- Protects the floor of a workbench's open bay and keeps cases from sliding as the bench rolls.
- Datum: partition face x = 0, front edge of the floor y = 0.
- Side walls at x = 0 and 679.6, rear wall at y = 250.
- Front posts take up x 0–25.8 and x 620.8–679.6, both to y = 20.
- The floor's front edge is a bend with a 3 mm outer radius.
- Cases of up to 15 kg stand on it, with oily undersides.
- It must come out for cleaning without tools.
- 1,500 a year.

Oil rules out natural rubber, so I choose NBR, 2 mm thick. It grips the cases and lies loose, held in by the walls and posts around it.

The outline follows the bay with 2 mm of clearance at the side walls, rear wall and posts. A tongue 591 mm wide runs forward between the posts, so the floor is covered where cases are pushed in. It stops 4 mm from the front, on the flat and clear of the bend; further out the edge would curl over and catch.

All corners have a 2 mm radius. The mat has one thickness and no holes, so a simple steel-rule die cuts it from sheet in one stroke.

The model, in FreeCAD:

```python
"""Bay mat.

x = 0 is midway between the side walls, 339.8 mm from the partition face; y = 0 is the floor's front edge, and the mat lies on z = 0.
"""

import FreeCAD as App
import Part
from FreeCAD import Vector

L = 1135
T = 1.2
WIDE_POST = 60
RETURN = 20
PARTITION_X = 453
UPRIGHT = 27
BAY_Y = 250
BAY_X0, BAY_X1 = PARTITION_X + T, L - T
BAY_X = (BAY_X0 + BAY_X1) / 2
MAT_T, MAT_GAP = 2, 2

x0, x1, back = PARTITION_X + UPRIGHT + MAT_GAP, L - WIDE_POST - MAT_GAP, BAY_Y - MAT_GAP
left, right = BAY_X0 + MAT_GAP - BAY_X, BAY_X1 - MAT_GAP - BAY_X
front, step = 2 * MAT_GAP, RETURN + MAT_GAP

outline = Part.makePolygon([
    Vector(left, step, 0),
    Vector(x0 - BAY_X, step, 0),
    Vector(x0 - BAY_X, front, 0),
    Vector(x1 - BAY_X, front, 0),
    Vector(x1 - BAY_X, step, 0),
    Vector(right, step, 0),
    Vector(right, back, 0),
    Vector(left, back, 0),
    Vector(left, step, 0),
])
mat = Part.Face(outline).extrude(Vector(0, 0, MAT_T))
corners = [e for e in mat.Edges if e.BoundBox.ZLength > MAT_T / 2]
mat = mat.makeFillet(MAT_GAP, corners)

result = mat
Part.show(result)
```
